- Electric winding that heats a horizontal diffusion tube, 227 mm outside, to 1,250 °C in air. The winding itself may reach 1,300 °C.
- It lies in a fibre-lined cavity 282 mm across and 1,470 mm long, whose axis is 2 mm above the tube's. Six rows of alumina combs, made to suit, hold it off the lining.
- Datum: the cavity's middle. Four terminal bars, 16 mm thick, enter in one line from the rear at 480 and 720 mm either side.
- They divide it into three zones, supplied with 3, 12 and 3 kVA. No zone may draw more than 100 A.
- Three thermocouples in 6 mm sheaths pass between its turns from the front, at the middle and 600 mm either side.
- The middle zone must heat a wafer batch 715 mm long evenly.
- Replacing it means rebuilding the heater, so joints in the hot part are unwelcome.
- 80 a year.

The current limit sets the resistance: 12 kVA at 100 A needs about 1.2 Ω in the middle zone. FeCrAl suits a wire at 1,300 °C in air. At 8 mm diameter and 1.45 µΩ·m, 48 turns of 0.83 m make 39.8 m and 1.15 Ω, so 100 A gives 11.5 kW. The wire's surface then gives off 1.15 W/cm².

All terminals stand in one line, so each zone must hold whole turns. A 20 mm pitch does this: 12, 48 and 12 turns in 240, 960 and 240 mm. The middle zone reaches 122 mm past the batch at either end.

The mean diameter of 264 mm leaves at least 12.5 mm to the tube and 5 mm to the lining. At the front the turns lie half a pitch off the terminals' places, so each thermocouple passes midway between two turns, 3 mm from either.

The coil is wound on a mandrel from a single length. The zones are made by welding terminals onto it, so the wire itself has no joint. It runs on 6°, about 14 mm, past each end terminal's centre, so the bar is welded onto wire over its full width.

CAD program (CadQuery, mm):

```python
"""Heater coil about z. The wire starts at z = 0, so the cavity's middle lies at z = 720.3; the terminals' line lies 6 degrees from x toward y. The round wire is drawn ten-sided."""

import math

import cadquery as cq

COIL_R = 132
COIL_WIRE = 8
COIL_PITCH = 20
END_TURNS = 12
MIDDLE_TURNS = 48
SPACER_ROWS = 6
COIL_TURNS, COIL_TAIL = MIDDLE_TURNS + 2 * END_TURNS, 6  # one length of wire, which runs so many degrees past the end taps; only the taps are welded on


def winding_at(spacer):
    """The wire's middle where it passes so many spacers."""
    angle = math.radians(spacer * 360 / SPACER_ROWS)
    return (COIL_R * math.cos(angle), COIL_R * math.sin(angle), spacer * COIL_PITCH / SPACER_ROWS)


winding = cq.Workplane("XY").moveTo(COIL_R, 0).threePointArc(winding_at(0.5), winding_at(1))
start = cq.Plane(origin=winding_at(0), xDir=(1, 0, 0), normal=winding.val().tangentAt(0))
for k in (*range(2, SPACER_ROWS * COIL_TURNS + 1), SPACER_ROWS * (COIL_TURNS + COIL_TAIL / 180)):
    winding = winding.tangentArcPoint(winding_at(k), relative=False)

coil = (
    cq.Workplane(start)
    .transformed(rotate=(0, 0, 90))
    .polygon(10, COIL_WIRE)
    .sweep(winding.wire(), transition="transformed")
)

result = coil
```
